Design the palm of a two-finger gripper: the base on which four links and a driving pinion turn. Sizes in mm; x from the hand's centre line, y forward from the arm's end face.

The palm stands on a disc whose front face is at y = 25.5. The disc is 3.5 thick and has two slots, 9.4 × 3.4, centred at x = ±11. An acrylic cleat, 22 long, 6 wide and 8 deep, is cemented to the palm on the links' side, against the disc and from x = -22 to 0; two M3 screws through the disc turn into it and hold the hand on. Links turn on M3 screws at (±21.5, 45) and (±9.4, 62.5), with hexagon heads 5.5 across flats on the palm. The pinion turns on a fixed M3 stud at (10.65, 32.1).

If the servo stalls, the pinion and the link at (21.5, 45) press on each other with 67 N. The hand holds 50 g at y = 137.

Make five a year, for a dry classroom.

All the pivots lie in one plane, so the palm can be a flat sheet: 3 mm acrylic, laser-cut, which needs no tool.

The outline is just what the pivots ask for. It is 50 mm wide up to y = 47.5, so the outer screws' heads lie fully on it, and then tapers to a nose 21 mm wide at y = 68.5. The least material beside a pivot is 25 - 21.5 - 1.55 = 1.95 mm. At stall the stud's hole bears 67 / (3 × 3) = 7.4 MPa, which acrylic takes easily.

Two tabs, 9 mm wide and 3.5 mm long, enter the disc's slots and end flush with its back. They stop the palm from sliding across the disc, and their corners are chamfered by 0.5 mm to find the slots. They don't stop it from pulling out; the cleat's two screws do.

The four pivot holes are drilled to 3.1 mm, because a laser's edge is slightly tapered. The stud's hole is tapped M3, and a lock nut is tightened on the stud against the palm's other face, so the stud stays still while the pinion turns.

The model, in build123d:

```python
"""Palm."""

import math
from build123d import *

DISC_Y = 22
DISC_T = 3.5
DISC_FACE = DISC_Y + DISC_T
SHEET_T = 3
PALM_HALF, PALM_SHOULDER, PALM_NOSE, PALM_END = 25, 47.5, 10.5, 68.5
PALM_TAB_X, PALM_TAB_W = 11, 9
PIVOT_D = 3
PIVOT_HOLE = 3.1
MODULE = 1.25
PINION_WHEEL, LINK_WHEEL, SECTOR_WHEEL = 10, 17, 15  # teeth of the whole wheels
OUTER_PIVOT, INNER_PIVOT = Vector(21.5, 45), Vector(MODULE * SECTOR_WHEEL / 2, 62.5)
JAWS = (1, -1)  # the pinion's side of the palm, and the other
PINION_WAY = 230


def polar(r, angle, z=0):
    return Vector(r * math.cos(math.radians(angle)), r * math.sin(math.radians(angle)), z)


PINION_AT = OUTER_PIVOT + polar(MODULE * (LINK_WHEEL + PINION_WHEEL) / 2, PINION_WAY)

half = [(PALM_HALF, DISC_FACE), (PALM_HALF, PALM_SHOULDER), (PALM_NOSE, PALM_END)]
with BuildPart() as palm:
    with BuildSketch() as outline:
        Polygon(*half, *[(-x, y) for x, y in reversed(half)], align=None)
        with Locations((PALM_TAB_X, DISC_FACE), (-PALM_TAB_X, DISC_FACE)):
            Rectangle(PALM_TAB_W, 2 * DISC_T)
        chamfer(outline.vertices().group_by(Axis.Y)[0], 0.5)
        with Locations(*[(side * p.X, p.Y) for side in JAWS for p in (OUTER_PIVOT, INNER_PIVOT)]):
            Circle(PIVOT_HOLE / 2, mode=Mode.SUBTRACT)
        with Locations(PINION_AT):  # tapped M3 for the pinion's stud
            Circle(PIVOT_D / 2, mode=Mode.SUBTRACT)
    extrude(amount=SHEET_T)

result = palm.part
```
